Rocker that carries a drive wheel at one end and a castor's seat at the other, one on each side of an indoor vehicle, handed left and right.

Datum: wheel axis and the wheel drive's mounting face. "Ahead" is toward the castor.

- Drive: 80 mm face, pilot 50 × 4 mm, four M5 threads on a 66 mm circle, at 45° to the rocker.
- Wheel: 150 mm diameter, 40 wide, inner face 23 mm outside the datum face.
- Pivot: 20 mm axle, 220 mm ahead, in two flanged bushes 23 mm outside, 15 long.
- Castor seat: lies on top, 25 mm above the wheel axis; M8 threads 255 and 310 mm ahead, 20 mm outside the face.
- Coil spring, 30 mm outside: pushes down 110 mm ahead, 20 mm outside the face; its end sits 19 mm above the axis.
- Chassis wall: 2 mm inside the face.
- Loads: 650 N up at the wheel, 495 N from the spring.
- 100 a year.

Everything hangs on keeping four interfaces square to each other, so the arm is milled from one 6061 plate, 40 mm thick, and anodised. A weldment would need the same machining afterwards.

The bar is 50 mm high, 25 each side of the wheel axis, and has a spring pocket 32 mm wide and 6 deep in both edges. Turned over, the same piece serves the other side.

The wheel's inner face is only 23 mm out. Round it the arm is cut down to an 18 mm web, within a radius of 82 mm, which leaves 5 mm beside the wheel and 7 mm round the tyre. The drive's screws are countersunk there, to stay clear of the wheel.

At the pivot bore, 650 N × 220 mm on a section modulus of 15,000 mm³ gives 9.5 MPa, so stiffness and room for the bushes set the thickness. Two 9 mm holes run through the full height for the castor seat's long M8 screws.

CAD program (OpenSCAD, mm):

```openscad
// Swing arm.

$fn = 96;

EPS = 0.01;
SLIP = 0.04;
CLEAR_M5 = 5.5;
CLEAR_M8 = 9;
SINK = 0.3;  // countersunk heads lie this far under the face
WHEEL_D = 150;
SMALL_CASTOR_H = 100;
PIVOT_X = 220;
SWING_T = 40;
SWING_WEB = 18;
SWING_END = 325;
SWING_HUB = 48;
WHEEL_ROOM = 82;
SPRING_X = PIVOT_X / 2;
SPRING_BORE = 32;
SPRING_POCKET = 6;
SEAT_SCREWS = [255, 310];
GEARBOX_PILOT = 50;
GEARBOX_PCD = 66;
BUSH_D = 23;

AXLE_Z = WHEEL_D / 2;
SWING_H = 2 * (SMALL_CASTOR_H - AXLE_Z);

function sink_d(m) = 2.24 * m + 2 * SINK;

// A hole from the origin down along -z.
module drill(d, depth) {
    translate([0, 0, -depth])
        cylinder(d = d, h = depth + EPS);
}

// Clearance hole for an ISO 10642 screw.
module countersink(m, clear, depth) {
    head = sink_d(m);
    sink = (head - clear) / 2;
    drill(clear, depth);
    translate([0, 0, -sink])
        cylinder(d1 = clear, d2 = head, h = sink);
    cylinder(d = head, h = EPS);
}

module swing_outline() {
    // fillets where the arm meets the hub
    offset(r = -12) offset(delta = 12)
        union() {
            offset(r = 4) offset(delta = -4)
                translate([0, -SWING_H / 2])
                    square([SWING_END, SWING_H]);
            circle(SWING_HUB, $fn = 192);
        }
}

difference() {
    linear_extrude(SWING_T) swing_outline();

    translate([0, 0, SWING_T])
        drill(2 * WHEEL_ROOM, SWING_T - SWING_WEB, $fn = 256);
    translate([0, 0, SWING_WEB])
        drill(GEARBOX_PILOT + SLIP, SWING_WEB + EPS);
    translate([PIVOT_X, 0, SWING_T])
        drill(BUSH_D, SWING_T + EPS);

    for (angle = [45 : 90 : 315])
        rotate([0, 0, angle])
            translate([GEARBOX_PCD / 2, 0, SWING_WEB])
                countersink(5, CLEAR_M5, SWING_WEB + EPS);

    for (x = SEAT_SCREWS)
        translate([x, SWING_H / 2, SWING_T / 2])
            rotate([-90, 0, 0])
                drill(CLEAR_M8, SWING_H + EPS);

    // the spring's seat, in both edges so that the arm serves either side
    for (side = [-1, 1])
        translate([SPRING_X, side * SWING_H / 2, SWING_T / 2])
            rotate([-90 * side, 0, 0])
                drill(SPRING_BORE, SPRING_POCKET);
}
```
